- Half of a hinge on a steel control cabinet. Each door has two hinges, and each hinge pairs one of these on the door with one on the body, end to end on a common pin. 40 a year.
- Pin: an M8 screw.
- Seats: pads 22 mm long, 12 mm wide and 2 mm thick, on the side walls of door and body.
- The pin's axis may stand up to 12 mm off the wall, and a pair may be up to 60 mm long.
- The door weighs about 2.3 kg, is 350 mm wide, and swings through 240°. The hinges are 220 mm apart.
- Door and body are thin mild steel sheet, painted white.
- Opened now and then for service, outdoors.

The door's weight, 23 N at 185 mm from the hinges' axis, pulls each one sideways with only 19 N. Strength decides nothing here; ease of making and fitting does.

I drill 16 mm bright bar to 8.4 mm and part it off at 25 mm. The outside stays as bought. The bore lets the M8 screw serve as a pin, with 0.4 mm of play. That is too little for knuckles welded on by eye, so a door's four are tacked on with the door shut and one straight 8 mm rod through them all. The wall is 3.8 mm, thick enough to weld to the pad without closing the bore.

On its 2 mm pad the axis lies 10 mm off the wall. A pair is 50 mm long, and the door's knuckle rests on the end face of the body's, so the plain ends carry the weight. The knuckle is a little longer than its pad, which keeps the weld away from the rubbing ends. Mild steel suits the sheet it is welded to. The bore is masked for painting.

The part in build123d (millimetres):

```python
"""Hinge knuckle."""

import functools
from build123d import *

S235 = "mild steel S235"
WHITE = "#dfe1e3 paint"
KNUCKLE_D = 16
KNUCKLE_L = 25


def piece(label=None, **facts):
    """Labels a piece for the parts list, with its function's name or the label, and builds it once."""
    def enter(make):
        built = functools.cache(make)
        built.label = label or make.__name__[5:].replace("_", " ").capitalize()
        built.facts = facts
        return built
    return enter


def made(material, finish, **facts):
    return piece(material=material, finish=finish, **facts)


def contour(*corners):
    """A polygon; a corner with a third number is rounded to that radius."""
    if sum(a[0] * b[1] - a[1] * b[0] for a, b in zip(corners, corners[1:] + corners[:1])) < 0:
        corners = corners[::-1]
    with BuildSketch(mode=Mode.PRIVATE) as sketch:
        Polygon(*[c[:2] for c in corners], align=None)
        for x, y, radius in (c for c in corners if len(c) == 3):
            fillet(sketch.vertices().sort_by_distance((x, y, 0))[0], radius)
    return sketch.sketch


def lathe(*profile):
    """Half a section, as diameter and z, ready to revolve about Z."""
    return Plane.XZ * contour(*[(p[0] / 2, *p[1:]) for p in profile])


def spacer(outside, bore, length):
    with BuildPart() as part:
        revolve(lathe((bore, 0), (outside, 0), (outside, length), (bore, length)), Axis.Z)
    return part.part


@made(S235, WHITE)
def make_hinge_knuckle():
    return spacer(KNUCKLE_D, 8.4, KNUCKLE_L)


result = make_hinge_knuckle()
```
